- Holds the bearings of a robot's turning tool spindle under the forearm. Datum: tool axis and forearm underside, z = 0, up positive.
- Forearm: bore Ø70 through a 13 mm floor. On the +x side, toward the elbow, a well 40 mm wide leaves 6 mm of the floor.
- Bearings: two angular contact, 40 × 62 × 12, from z 1 to 25, put in from below. A ring nut, M64 × 1 and 6 mm thick, clamps their outer rings.
- Below them turns a hub flange of Ø66, from z −6 to −16, with a nut flange under it down to z −22.
- A belt pulley's flange turns above z 28.5. On the +x side the lift's belt passes 36 mm from the tool axis, from z 19 to 28.
- Radial loads: 440 N of belt pull at z 38.5, 630 N from the tool at z −48.
- A fitter must see the tool's zero from below. A flat on the tool shaft then faces +x.
- Visible, indoors; 150 a year.

Everything here is concentric, so the housing is turned from 6061. Body, Ø62 seat and ring-nut thread come from one chucking; the Ø70 pilot is cut in jaws bored to the body.

A lip of Ø55 above the seat, 2.5 mm thick, stops the outer rings, and the ring nut clamps them from below. The housing ends at z 27.5, 1 mm under the pulley's flange. A relief between thread and seat lets the nut reach the bearing.

Below the forearm the body is Ø90 and 33 mm deep, bored to Ø68. It surrounds both turning flanges, with 1 mm round the hub's.

Six M4 screws on Ø79 go up from below, their heads sunk 13 mm. The tool's 630 N, 48 mm down, and the belt's 440 N, 38.5 mm up, can tilt the joint the same way with 47 N m, about 420 N on the worst screw. A groove in the lower face marks zero. The visible surface is polished.

The part in CadQuery (millimetres):

```python
"""Spline housing."""

import math
import cadquery as cq

CLEARANCE = {2.5: 2.9, 3: 3.4, 4: 4.5, 5: 5.5, 6: 6.6, 8: 9}
COUNTERBORE = {3: 6.2, 4: 7.5, 5: 9.5, 6: 11}
LEAD_IN = 0.5
PLAY = 0.04  # comes off every spigot
ZERO_MARK = 0.5  # depth of the V-groove that the tool shaft's flat faces at zero


def polar(radius, angle):
    return radius * math.cos(math.radians(angle)), radius * math.sin(math.radians(angle))


LINK = 400  # shoulder to elbow, and elbow to tool
FORE_FLOOR = 13


def on_arc(radius, angle):
    return [polar(radius, side * angle) for side in (-1, 1)]


HOUSING_D, HOUSING_H = 90, 33
HOUSING_PILOT, HOUSING_NECK, HOUSING_ROOM, HOUSING_LIP, HOUSING_LIP_T, HOUSING_SINK = 70, 68, 68, 55, 2.5, 13
HOUSING_SCREWS = [place for angle in (45, 90, 135) for place in on_arc(39.5, angle)]
HUB_BEARING, HUB_BEARING_Z = (40, 62, 12), 1  # a matched pair, back to back, which clamping preloads
HOUSING_SEAT_TOP = HUB_BEARING_Z + 2 * HUB_BEARING[2]
HOUSING_TOP = HOUSING_SEAT_TOP + HOUSING_LIP_T
RETAINER_D, RETAINER_T, RETAINER_RELIEF = 64, 6, 3  # ring nut that clamps the outer rings against the lip
RETAINER_Z = HUB_BEARING_Z - RETAINER_T


def chamfered(outline, *corners, size=LEAD_IN):
    """A (diameter, z) line with the numbered corners broken; its ends stand on flat faces."""
    out = []
    for k, (d, z) in enumerate(outline):
        if k not in corners:
            out.append((d, z))
            continue
        for e, w in (outline[k - 1], outline[(k + 1) % len(outline)]):
            share = size / math.hypot((e - d) / 2, w - z)
            out.append((round(d + (e - d) * share, 3), round(z + (w - z) * share, 3)))
    return out


def turned(outline):
    """A round piece, from (diameter, z) corners."""
    return cq.Workplane("XZ").polyline([(d / 2, z) for d, z in outline]).close().revolve(360, (0, 0), (0, 1))


def zero_mark(z, way):
    """A V-groove along +x, in a face that looks up (1) or down (-1)."""
    return cq.Workplane("YZ").polyline([(-ZERO_MARK, z), (0, z - way * ZERO_MARK), (ZERO_MARK, z)]).close().extrude(LINK)


RELIEF_D, RELIEF_Z = RETAINER_D + 0.4, HUB_BEARING_Z + 1 - RETAINER_RELIEF  # the relief of the ring nut's thread runs on past the bearing's face
HOUSING_OUTLINE = chamfered([(HOUSING_ROOM, -HOUSING_H), (HOUSING_D, -HOUSING_H), (HOUSING_D, 0), (HOUSING_PILOT - PLAY, 0), (HOUSING_PILOT - PLAY, FORE_FLOOR), (HOUSING_NECK, FORE_FLOOR),
                             (HOUSING_NECK, HOUSING_TOP), (HOUSING_LIP, HOUSING_TOP), (HOUSING_LIP, HOUSING_SEAT_TOP), (HUB_BEARING[1], HOUSING_SEAT_TOP), (HUB_BEARING[1], RELIEF_Z + RETAINER_RELIEF),
                             (RELIEF_D, RELIEF_Z + RETAINER_RELIEF), (RELIEF_D, RELIEF_Z), (RETAINER_D, RELIEF_Z), (RETAINER_D, RETAINER_Z), (HOUSING_ROOM, RETAINER_Z)], 0, 1, 4, 6, 10)

housing = (
    turned(HOUSING_OUTLINE)
    .faces("<Z").workplane(origin=(0, 0, -HOUSING_H))
    .pushPoints(HOUSING_SCREWS)
    .cboreHole(CLEARANCE[4], COUNTERBORE[4], HOUSING_SINK)
    .cut(zero_mark(-HOUSING_H, -1))
)

result = housing
```
